The rear end of a servo motor needs a removable cover over the encoder. Take the carrier's rear face as datum.

The carrier is 90 mm across four flats within a 103 mm circle. Its wall is about 3 mm thick, and the space inside is open except for four screw bosses of 3.7 mm radius. They stand at ±16 mm across and ±41 mm up, tapped M3 for 9 mm; the screws are M3 × 12. The encoder, 44 mm across, ends 2.5 mm below the datum. A soft 2 mm gasket lies on the rim and must be squeezed to 1.3 mm, no further. It is notched from each screw outward, 3.8 mm wide.

Behind the datum 50 mm is free. The cover sees dust and water jets (the motor is IP65), motor heat and the odd knock, but no working load. Yearly need: 4,000.

With no working load, the cover has only to stay flat on its gasket and survive heat and knocks. Glass-filled nylon, PA6-GF30, does that, and one moulding includes lip, stops and holes.

The plate is 3.5 mm thick and follows the carrier's nominal outline 0.2 mm inside it, with a 1 mm radius on the outer edge. An M3 × 12 screw then has 12 − 3.5 − 1.3 = 7.2 mm in the carrier.

Beside each screw a pad 1.3 mm high stands in the gasket's notch and lands on the rim. Tightening stops there, so the squeeze does not depend on the fitter and the plate is not bent over soft sponge.

A lip 3.5 mm deep and 1.6 mm thick drops inside the carrier's wall with 0.3 mm of play and locates the cover. It steps round the screw bosses. Lip and rim are drafted so that the part leaves the mould.

The part in CadQuery (millimetres):

```python
"""Rear cap. z = 0 is the plate's underside, 1.3 behind the carrier's rear face once fitted; z points to the rear."""

import math
import cadquery as cq

CAP_T = 3.5
DRAFT = 2
CLEAR = {2.5: 2.9, 3: 3.4, 4: 4.5, 5: 5.5}  # ISO 273 clearance holes
GASKET_T, SQUEEZE = 2, 0.7  # closed-cell sponge, squeezed until cast or moulded stops meet
GASKET_GAP = GASKET_T - SQUEEZE
END_FLATS = 90
END_D = 103
WALL = 3
CAP_SCREWS = (32, 82)
CAP_LOBE_R = 5.2
CAP_LIP = 3.5


def corners_of(width, height):
    return [(i * width / 2, j * height / 2) for i, j in ((1, 1), (-1, 1), (-1, -1), (1, -1))]


CAP_HOLES = corners_of(*CAP_SCREWS)


def downward(z):
    return cq.Plane(origin=(0, 0, z), xDir=(1, 0, 0), normal=(0, 0, -1))


def end_outline(inset=0.0):
    """The rear end's outline: four flats within a circle."""
    flats = END_FLATS - 2 * inset
    return (
        cq.Sketch()
        .circle(END_D / 2 - inset)
        .rect(flats, flats, mode="i")
        .vertices()
        .fillet(6 - inset)
        .reset()
    )


def carrier_room(inset=0.0):
    """The opening inside the carrier's wall, clear of its screw bosses."""
    return (
        end_outline(WALL + 0.4 + inset)
        .push([(x, y + math.copysign(CAP_LOBE_R, y)) for x, y in CAP_HOLES])
        .slot(2 * CAP_LOBE_R, 2 * (CAP_LOBE_R + inset), angle=90, mode="s")
        .reset()
    )


def lip_block(bottom_inset, top_inset):
    """A drafted block in the carrier's opening, from the lip's rim up to the plate."""
    rim = carrier_room(bottom_inset).moved(cq.Location(cq.Vector(0, 0, -CAP_LIP)))
    return cq.Workplane("XY").placeSketch(rim, carrier_room(top_inset)).loft(ruled=True)


cap = (
    cq.Workplane("XY")
    .placeSketch(end_outline(0.2))
    .extrude(CAP_T, taper=2)
    .faces(">Z")
    .edges()
    .fillet(1)
)

lip_draft = CAP_LIP * math.tan(math.radians(1.5))
cap = cap.union(lip_block(0.3 + lip_draft, 0.3))  # locating lip
cap = cap.cut(lip_block(1.9, 1.9 + lip_draft))

# a stop beside each screw
stops = (
    cq.Sketch()
    .push([(x, y + math.copysign(2.7, y)) for x, y in CAP_HOLES])
    .rect(CLEAR[3], 1.8)
    .reset()
    .vertices()
    .fillet(0.5)
    .reset()
)
cap = cap.union(cq.Workplane(downward(0)).placeSketch(stops).extrude(GASKET_GAP, taper=DRAFT))

screw_hole = cq.Solid.makeCone(CLEAR[3] / 2, CLEAR[3] / 2 + 0.1, CAP_T)
cap = cap.cut(cq.Workplane("XY").pushPoints(CAP_HOLES).eachpoint(lambda loc: screw_hole.moved(loc)))

result = cap
```
